This piece closes the rear of a small hollow-shaft actuator against splashes, over its encoder; 3,000 are needed a year. Measured rearwards from the housing's joint face, a cross 49.6 mm over its arms and 33.1 mm across each, a 43.05 mm disc stands 1 mm proud to centre the piece, M2.5 threads lie at x, y = (21.7, 12.5) and (-21.7, -12.5), and a 41 mm board with a 15 mm hole, cut away to 5.8 mm round each screw, carries screw heads up to 8.4 mm, while a rotating hub ends at 5.3 mm. A plug and its thin cores reach out to 22.9 mm from the axis on the -x side, from y = -6.5 to 8.5, yet the piece must fit either way round; it also holds an 11 x 2 mm lip seal and an 11 x 1.5 mm bush for a 6.97 mm sleeve that ends at 9.8 mm, all within 10 mm of depth. Liquid gasket seals the joint, and on the -x side a cable box's gasket presses on the piece's flat outside, up to 8.8 mm behind the joint.

Three thousand deep, thin shells a year suit die casting, in A380. The cover is 10 mm deep and its room ends at 8.6 mm, which clears the screw heads by 0.2 mm and leaves a 1.4 mm rear wall.

The room has a bay for the cores on both sides, so the cover can be turned by half a turn. Two notches sink the screw heads; under each, 5.3 mm of metal takes the clamping. The room has 1.5° of draft and the notches 3°.

A boss reaches forward through the board's hole to 5.8 mm, 0.5 mm short of the hub. It holds seal and bush one behind the other in a single 11 mm bore. That bore, the 43.1 mm pilot and the joint face are cut in one holding, because the bush has to guide the sleeve on the axis.

The part in CadQuery (millimetres):

```python
"""Rear cover. z is the distance behind the actuator's output face, so the joint face lies at z = 38.5."""

import math
import cadquery as cq

EDGE = 0.3  # lead-in chamfer
DRAFT = 0.5  # degrees, outside of housing and cover
CORE_DRAFT = 3  # degrees, of the screw notches and the boss; the room has half
CAST_R = 0.6  # inside corners at the room's floor
CLEARANCE = {2: 2.2, 2.5: 2.9, 3: 3.4}
MOUNT_Z = 13  # mounting face
SEAM_Z = 38.5  # joint of housing and cover
LENGTH = 48.5
SIDE = 50
LOBE, RELIEF_R, LOBE_R = 33.5, 3.75, 1  # width left between the corner reliefs, their inside and outside radii
COVER_SCREWS = [(21.7, 12.5), (-21.7, -12.5)]  # M2.5
COVER_NOTCH_R = 4
COVER_NOTCH_Z = 43.8
COVER_EDGE_R = 0.6
COVER_ROOM_D, COVER_ROOM_Z, COVER_BOSS_R = 42.4, 47.1, 5.1
COVER_PILOT_D, COVER_PILOT_Z = 43.1, 39.6  # fits over the encoder base
COVER_WIRE_X, COVER_WIRE_Y = -23.2, (-9, 10)  # room for the encoder cores; on both sides, so that the cover fits either way
COVER_HUB_D, COVER_HUB_Z, COVER_HOLE_D = 14.4, 44.3, 7.5
BUSH_W = 1.5
SLEEVE_SEAL_D, SLEEVE_SEAL_W = 11, 2
BUSH_Z = COVER_HUB_Z + SLEEVE_SEAL_W


def half_section(corners):
    return cq.Workplane("XZ").polyline([(d / 2, z) for d, z in corners]).close()


def drawn_in(depth, angle=DRAFT):
    return depth * math.tan(math.radians(angle))


def body_outline(z):
    """The body's outline behind the mounting flange, as its draft leaves it at station z."""
    less = drawn_in(z - MOUNT_Z)
    tip = (SIDE + LOBE) / 2 - 1
    return (
        cq.Sketch()
        .rect(SIDE - 2 * less, LOBE - 2 * less)
        .rect(LOBE - 2 * less, SIDE - 2 * less)
        .clean()
        .vertices()
        .filter(lambda v: abs(v.X) + abs(v.Y) < tip)
        .fillet(RELIEF_R + less)
        .reset()
        .vertices()
        .filter(lambda v: abs(v.X) + abs(v.Y) > tip)
        .fillet(LOBE_R - less)
        .reset()
    )


def cover_shell(front=SEAM_Z):
    """The cover as it leaves the die."""
    shell = (
        cq.Workplane("XY", origin=(0, 0, front))
        .placeSketch(body_outline(front))
        .extrude(LENGTH - front, taper=DRAFT)
        .faces(">Z")
        .edges()
        .fillet(COVER_EDGE_R)
    )

    notches = (
        cq.Sketch()
        .push([(x + math.copysign(COVER_NOTCH_R, x), y + math.copysign(COVER_NOTCH_R, y)) for x, y in COVER_SCREWS])
        .rect(4 * COVER_NOTCH_R, 4 * COVER_NOTCH_R)
        .reset()
        .vertices()
        .fillet(COVER_NOTCH_R)
        .reset()
    )
    shell = shell.cut(
        cq.Workplane("XY", origin=(0, 0, LENGTH))
        .placeSketch(notches)
        .extrude(COVER_NOTCH_Z - LENGTH, taper=CORE_DRAFT)
    )

    room = (
        cq.Sketch()
        .circle(COVER_ROOM_D / 2)
        .push([(side * COVER_WIRE_X / 2, side * sum(COVER_WIRE_Y) / 2) for side in (1, -1)])
        .rect(-COVER_WIRE_X, COVER_WIRE_Y[1] - COVER_WIRE_Y[0])
        .reset()
        .push(COVER_SCREWS)
        .circle(COVER_BOSS_R, mode="s")
        .reset()
        .clean()
        .vertices()
        .filter(lambda v: abs(v.Y) > 5)
        .fillet(0.8)
        .reset()
    )
    shell = shell.cut(
        cq.Workplane("XY", origin=(0, 0, front))
        .placeSketch(room)
        .extrude(COVER_ROOM_Z - front, taper=CORE_DRAFT / 2)
    )

    hub = (
        cq.Workplane("XY", origin=(0, 0, COVER_ROOM_Z))
        .circle(COVER_HUB_D / 2)
        .extrude(COVER_HUB_Z - COVER_ROOM_Z, taper=CORE_DRAFT)
    )
    return (
        shell.union(hub)
        .edges()
        .filter(lambda e: abs(e.Center().z - COVER_ROOM_Z) < 0.001)
        .fillet(CAST_R)
    )


cover = cover_shell()
for d, mouth, floor in ((COVER_PILOT_D, SEAM_Z, COVER_PILOT_Z), (SLEEVE_SEAL_D, COVER_HUB_Z, BUSH_Z + BUSH_W)):
    seat = half_section([(0, mouth), (d + 2 * EDGE, mouth), (d, mouth + EDGE), (d, floor), (0, floor)])
    cover = cover.cut(seat.revolve(360, (0, 0), (0, 1)))
cover = cover.cut(cq.Workplane("XY").circle(COVER_HOLE_D / 2).extrude(LENGTH))
cover = cover.cut(cq.Workplane("XY").pushPoints(COVER_SCREWS).circle(CLEARANCE[2.5] / 2).extrude(LENGTH))

result = cover
```
